- Hides three screws on the face of a gripper's plastic housing, and must come off for service.
- The housing has a flat recess 1 mm deep. Its upper edge is an arc of 24.75 mm radius, whose centre is the datum.
- The recess's lower edge is an arc of 48.75 mm radius, centred 62.5 mm below the datum and curving upward into the recess. The two corners where the arcs meet are rounded to 1.5 mm.
- Screw heads, 6.7 mm across and just under the recess floor, at (±9, -7.5) and (0, 11.5).
- A small notch in the recess's rim lets a blade in behind the cover.
- No load but handling. Wiped with mild cleaners.
- It shows, so it should look deliberate beside a white housing.
- 800 a year.

The recess gives the outline; what is left is thickness, play and how it holds. I cut it from grey ABS sheet on a router, since a laser would melt the edge, which shows, and give off hydrogen cyanide. A flat shape needs no mould, and the colour goes right through, so there is no paint to chip.

The upper arc is 24.5 mm in radius and the lower one 49 mm, which leaves 0.25 mm of play all round. The two lower corners, where the arcs meet, are rounded to 1.5 mm.

Sheet of 1.5 mm stands 0.5 mm proud of the housing. The step reads as a separate panel and gives a fingernail some hold once the blade has lifted the edge.

It has no holes. Transfer tape on the back holds it to the recess floor and lets it peel off. The lower screw heads lie more than 3 mm inside its edge, so they stay covered.

The part in build123d (millimetres):

```python
"""Gripper cover. The brief's datum lies at x = 0, z = 165.5, and its "up" is +z; the back is at y = 18.5 and the face looks toward +y."""

from build123d import *

SHELL_Y = 19.5
COVER_SINK = 1
COVER_T = 1.5
Y = Vector(0, 1, 0)


def across(y):
    """Sketch plane for outlines (x, z); it extrudes toward -y."""
    return Plane.XZ.offset(-y)


def cover_outline(play=0):
    with BuildSketch() as outline:
        with Locations((0, 165.5)):
            Circle(24.5 + play)
        with Locations((0, 103)):
            Circle(49 - play, mode=Mode.SUBTRACT)
        fillet(outline.vertices().group_by(Axis.Y)[0], 1.5)
    return outline.sketch


with BuildPart() as cover:
    extrude(across(SHELL_Y - COVER_SINK) * cover_outline(), COVER_T, dir=Y)

result = cover.part
```
